The operator draws back a tailstock's spring-loaded centre with a lever each time work is loaded. This part is what the hand takes hold of.

- It stands on a flat seat on the lever, 25 mm wide, 188 mm from the lever's pivot. Its axis rises 28 degrees outward.
- The seat has an M10 hole, 16.5 mm deep, square to it.
- The spring resists with up to 190 N at the end of a 20 mm stroke, on a line 36 mm from the pivot. Its pin slides in a slot along the lever, which starts square to that line. The pull is across the handle.
- It is used many times an hour with oily hands. It must not work loose or have sharp edges.
- 40 a year.

At the end of the stroke the pin is √(36² + 20²) = 41.2 mm from the pivot and presses the slot with 190 x 41.2 / 36 = 217 N. About 70 mm up the handle the hand is some 250 mm from the pivot, so it pulls 217 x 41.2 / 250 = 36 N. Strength is easy; grip matters more.

I turn the handle in one piece from C45. It grows from 14 mm at the foot to 20 mm at 88 mm, so an oily hand does not slip off the end. It is 112 mm long, enough for a full hand, with its end rounded to 7 mm. Polishing leaves nothing to chip off.

A 14 mm long M10 stud screws into the lever. The undercut behind the thread lets the 14 mm foot sit flat. The handle is smooth and round, so a spanner has no hold, and hand-tight alone it would work loose. I therefore have the stud and its hole degreased and the stud fitted with medium-strength threadlocker, which cures for a day before the lever is used. On M10 it holds about 10 N m. A hand that squeezes the 20 mm grip with 300 N, dry and at a friction of 0.5, twists it with only 300 x 0.5 x 0.02 = 3 N m. If the undercut, 7.8 mm thick, took all the bending from a pull at 100 mm, it would see 36 x 100 / 46.6 = 77 MPa, far below what C45 bears.

The model, in build123d:

```python
"""Quill handle."""

from build123d import *

LEVER_STUD = 14  # degreased, and fitted with medium-strength threadlocker
ADD = Mode.ADD
CUT = Mode.SUBTRACT


def outline(plane, corners):
    """A polygon of (u, v) or (u, v, radius) corners."""
    with BuildSketch(plane) as sketch:
        Polygon(*[c[:2] for c in corners], align=None)
        for u, v, *radius in corners:
            if radius and radius[0]:
                fillet(sketch.vertices().sort_by_distance((u, v, 0))[0], radius[0])
    return sketch.sketch


def rect(u, v, r=0):
    return [(u[0], v[0], r), (u[1], v[0], r), (u[1], v[1], r), (u[0], v[1], r)]


def turned(corners, mode=ADD, axis=Location()):
    """A solid of revolution from (radius, station) corners."""
    revolve(outline(Plane.XZ, corners).moved(axis), Axis.Z.located(axis), mode=mode)


def relief(d, pitch, shoulder, way):
    """The undercut between a shoulder and the thread that lies on the side way of it (DIN 76)."""
    turned(rect((round(d / 2 - 0.75 * pitch, 1), d / 2 + 0.01), (shoulder, shoulder + way * (3 if pitch > 1.25 else 2))), CUT)


with BuildPart() as handle:
    turned([(0, -LEVER_STUD), (4.5, -LEVER_STUD), (5, 0.5 - LEVER_STUD), (5, 0), (7, 0), (10, 88), (10, 112, 7), (0, 112)])
    relief(10, 1.5, 0, -1)

result = handle.part
```
